Purpose: to carry a screw-cap fuse holder in the front of a rack power strip, in a bay 20 wide.

Sizes in mm, from the front face and the bay's centre:
- Holder: M12 x 1 barrel, 11.2 over its one flat, which must stop it turning. The barrel reaches 11 behind the face. A nut 14 across flats and 4 thick clamps from behind; a 17 washer lies in front.
- The fuse carries 10 A and warms the holder.
- Left neighbour: an edge that runs 0.9 into the bay, from 1.1 deep. Right neighbour: a skin 1 thick to pass under.
- Housing, entered from its end: mouth 39 high, lips 1.85 thick, groove 42 high up to a rail at 3.95. The rail starts 17.8 off mid-height; beyond 19.05 the groove goes to 5.75 and can be hooked.
- Push on the fuse cap: 100 N.
- 30,000 strips a year, one in each.

The hole takes most of the width: 12.3 out of 19.8, which leaves 7.5. I therefore keep the plate solid, 3.8 thick, where a hollow back would also leave the nut without a seat.

Taking 100 N as a load at the centre of a 37 span, the moment is about 920 N·mm. The section beside the hole is 7.5 x 3.8² / 6 = 18 mm³, so the stress is 51 MPa. ABS yields near 40. PBT-GF30 V0 carries over 100 and also stands the warmth of the fuse better.

The hole has a flat and 0.15 of play all round, so the holder cannot turn while its nut is tightened. Plate and nut take 7.8 of the barrel's 11.

It is injection moulded. Tongues 41 high run behind the lips, with keys that hook behind the rail. The back is set 1 to the right, so each seam is lapped.

The part in FreeCAD (millimetres):

```python
"""Fuse plate. X runs to the right, Y down, Z from the front face to the back."""

import math

import FreeCAD as App
import Part
from FreeCAD import Vector

FUSE_W = 20
LAP, LAP_T, LAP_PLAY = 1, 1, 0.1
MOUTH = 39                                    # between the front lips
RIB = 1.2
FACE_T = 2
FACE_H, SEAM = MOUTH - 0.5, 0.2               # face, broken edge at each seam
TONGUE_H = 41
PLATE_T = 3.8
KEY_H = 1.8                                   # a key on each tongue hooks into the rail and ties the walls together
KEY_TAPER = 1                                 # degrees
LEAD_IN = 0.4                                 # on the ends of tongues and keys
BARREL_D = 12
BARREL_FLAT = 11.2


def key_outline(width, y, z, inset=0):
    """Corners of a key's section, with every side moved in by the inset."""
    a, b = width / 2 - inset, RIB / 2 - inset
    c = LEAD_IN - inset * (2 - math.sqrt(2))
    corners = [(a, b - c), (a - c, b), (c - a, b), (-a, b - c),
               (-a, c - b), (c - a, -b), (a - c, -b), (a, c - b)]
    return [Vector(LAP + u, y + v, z) for u, v in corners]


def make_key(width, y):
    """A key that narrows towards its tip."""
    root = key_outline(width, y, PLATE_T)
    tip = key_outline(width, y, PLATE_T + KEY_H, KEY_H * math.tan(math.radians(KEY_TAPER)))
    loops = [root[::-1], tip]
    for i in range(len(root)):
        j = (i + 1) % len(root)
        loops.append([root[i], root[j], tip[j], tip[i]])
    faces = [Part.Face(Part.makePolygon(loop + loop[:1])) for loop in loops]
    return Part.Solid(Part.Shell(faces))


def make_plate(pitch):
    """All behind the skin of the face is set over to the right, so that no seam leads straight in."""
    face, back = pitch / 2, pitch - 2 * LAP_PLAY
    left, right = LAP - back / 2, LAP + back / 2
    profile = [(SEAM - face, 0), (face - SEAM, 0), (face, SEAM),
               (face, LAP_T + LAP_PLAY), (right, LAP_T + LAP_PLAY + SEAM),
               (right, FACE_T), (left, FACE_T), (left, LAP_T), (-face, LAP_T), (-face, SEAM)]
    points = [Vector(x, -FACE_H / 2, z) for x, z in profile]
    skin = Part.Face(Part.makePolygon(points + points[:1])).extrude(Vector(0, FACE_H, 0))

    tongues = Part.makeBox(back, TONGUE_H, PLATE_T - FACE_T, Vector(left, -TONGUE_H / 2, FACE_T))
    upright = [e for e in tongues.Edges if e.BoundBox.ZLength > 1]
    tongues = tongues.makeChamfer(LEAD_IN, upright)
    back_sides = [e for e in tongues.Edges
                  if e.BoundBox.ZMin > PLATE_T - 0.01 and e.BoundBox.YLength > TONGUE_H / 2]
    tongues = tongues.makeChamfer(LEAD_IN, back_sides)

    key_y = (TONGUE_H - RIB) / 2
    keys = [make_key(back - 2 * LEAD_IN, y) for y in (-key_y, key_y)]
    return skin.fuse(tongues).multiFuse(keys)


def barrel(length, play=0):
    """The fuse holder's thread, with the flat that stops it turning."""
    radius = BARREL_D / 2 + play
    flat = BARREL_D / 2 - BARREL_FLAT - play
    half = math.sqrt(radius**2 - flat**2)
    start, end = Vector(half, flat, 0), Vector(-half, flat, 0)
    arc = Part.Arc(start, Vector(0, radius, 0), end).toShape()
    chord = Part.LineSegment(end, start).toShape()
    return Part.Face(Part.Wire([arc, chord])).extrude(Vector(0, 0, length))


plate = make_plate(FUSE_W).cut(barrel(PLATE_T, 0.15)).removeSplitter()

result = plate
Part.show(result)
```
